- Needed: the piece that joins an exoskeleton's thigh to its knee shaft, four a year, usable on both legs.
- Coordinates from the knee axis, y up the thigh.
- Knee shaft: 17 mm, 5 mm key toward +y.
- Bevel wheel on one face: 60 mm hub, four 5.5 mm holes at 22 mm radius on the diagonals.
- Thigh: a clamped stack on the other face, 78 mm wide, from y = 76 to 97. Its M5 screws come through at x = ±9 and ±26, y = 89, and reach 8 mm past the joint face.
- The shank's housing turns round the axis. Its rim reaches 72.5 mm, and it carries two 8 mm stop posts. At 2° past straight, one post's centre must stop at (−27.2, 60.1); at 2° past full bend, the other's at (33, 57.2).
- Between the housing's side and the wheel there are 14 mm.
- Peak torque 76 N m.

Two jobs shape this arm: it carries the thigh, and it stops the knee at both ends. The post positions, less 4 mm of post radius, put its edges at x = −23.2 and x = 29. The neck is therefore 52 mm wide. Strength alone would not ask for that: 76 N m gives only about 17 MPa in it.

It is 10 mm thick, which leaves 4 mm to the housing's side and gives the M5 screws more thread than their 8 mm reach. In 7075 those threads are strong enough for the outer screws, which see about 1.3 kN each if the torque is shared in shear.

The foot is 78 × 21 mm and begins at y = 76, so the housing's rim passes 3.5 mm below it. The hub has a 30 mm radius, four threads for the wheel and a keyway. Everything is one milled outline with through holes, so the arm works either way up.

CAD program (FreeCAD, mm):

```python
"""Knee arm. Screwed to the thigh; its broad neck stops the knee when the leg is straight."""

import FreeCAD as App
import Part
from FreeCAD import Vector
from math import asin, cos, degrees, radians, sin, sqrt

KEYS, KEYWAY_R = {12: (4, 2.5, 1.8), 17: (5, 3, 2.3)}, 0.5
HIP_BACK = 14
HIP = (-20, 90)
KNEE = (0, 90)
SHAFT_D = 17
SPACER_D, SPACER_R = 8, 66
STOP_BEYOND = 2  # the hard stops lie so far past the range
ARM_T = 10
ARM_HUB_R = 30
ARM_NECK = 30
ARM_EDGE = HIP_BACK + ARM_NECK / 2  # the edge that meets the flexion stop
EXTENSION_STOP = HIP[0] - STOP_BEYOND + degrees(asin((ARM_EDGE - ARM_NECK - SPACER_D / 2) / SPACER_R))
WHEEL_SCREW_R = 22
TUBE_X = 26
BLOCK_L = 78
BLOCK_H = 22
BLOCK_SCREW_Y = 14
BLOCK_SCREWS = (-TUBE_X, -9, 9, TUBE_X)
UPPER_BLOCK = 75


def polar(r, angle):
    """The point at that angle from +y, toward +x."""
    return r * sin(radians(angle)), r * cos(radians(angle))


def upright(shape):
    """The straight edges along z."""
    return [e for e in shape.Edges if e.BoundBox.ZLength > 1]


def drill(part, holes):
    """Cuts the through holes from the part."""
    return part.cut([Part.makeCylinder(d / 2, ARM_T, Vector(x, y, -ARM_T / 2)) for d, x, y in holes])


def keyway(part, d, z0, z1):
    """Cuts a hub's keyway toward +y."""
    width, _, deep = KEYS[d]
    slot = Part.makeBox(width, d / 2 + deep, z1 - z0, Vector(-width / 2, 0, z0))
    return part.cut(slot.makeFillet(KEYWAY_R, upright(slot)))


WHEEL_SCREWS = [polar(WHEEL_SCREW_R, a) for a in (45, 135, 225, 315)]
ARM_BORE = [(SHAFT_D, 0, 0)] + [(5, x, y) for x, y in WHEEL_SCREWS]
KNEE_ARM_HOLES = ARM_BORE + [(5, x, UPPER_BLOCK + BLOCK_SCREW_Y) for x in BLOCK_SCREWS]

back = polar(SPACER_R, EXTENSION_STOP + STOP_BEYOND - KNEE[0])[0] + SPACER_D / 2
top = UPPER_BLOCK + BLOCK_H
shoulder = top - (BLOCK_H - 1)
z = -ARM_T / 2
points = [
    Vector(ARM_EDGE, sqrt(ARM_HUB_R**2 - ARM_EDGE**2), z),
    Vector(ARM_EDGE, shoulder, z),
    Vector(BLOCK_L / 2, shoulder, z),
    Vector(BLOCK_L / 2, top, z),
    Vector(-BLOCK_L / 2, top, z),
    Vector(-BLOCK_L / 2, shoulder, z),
    Vector(back, shoulder, z),
    Vector(back, sqrt(ARM_HUB_R**2 - back**2), z),
]
hub = Part.Arc(points[-1], Vector(0, -ARM_HUB_R, z), points[0]).toShape()
outline = Part.Wire(Part.makePolygon(points).Edges + [hub])
arm = Part.Face(outline).extrude(Vector(0, 0, ARM_T))
arm = arm.makeFillet(3, upright(arm))
arm = drill(arm, KNEE_ARM_HOLES)
arm = keyway(arm, SHAFT_D, -ARM_T, ARM_T)

result = arm
Part.show(result)
```
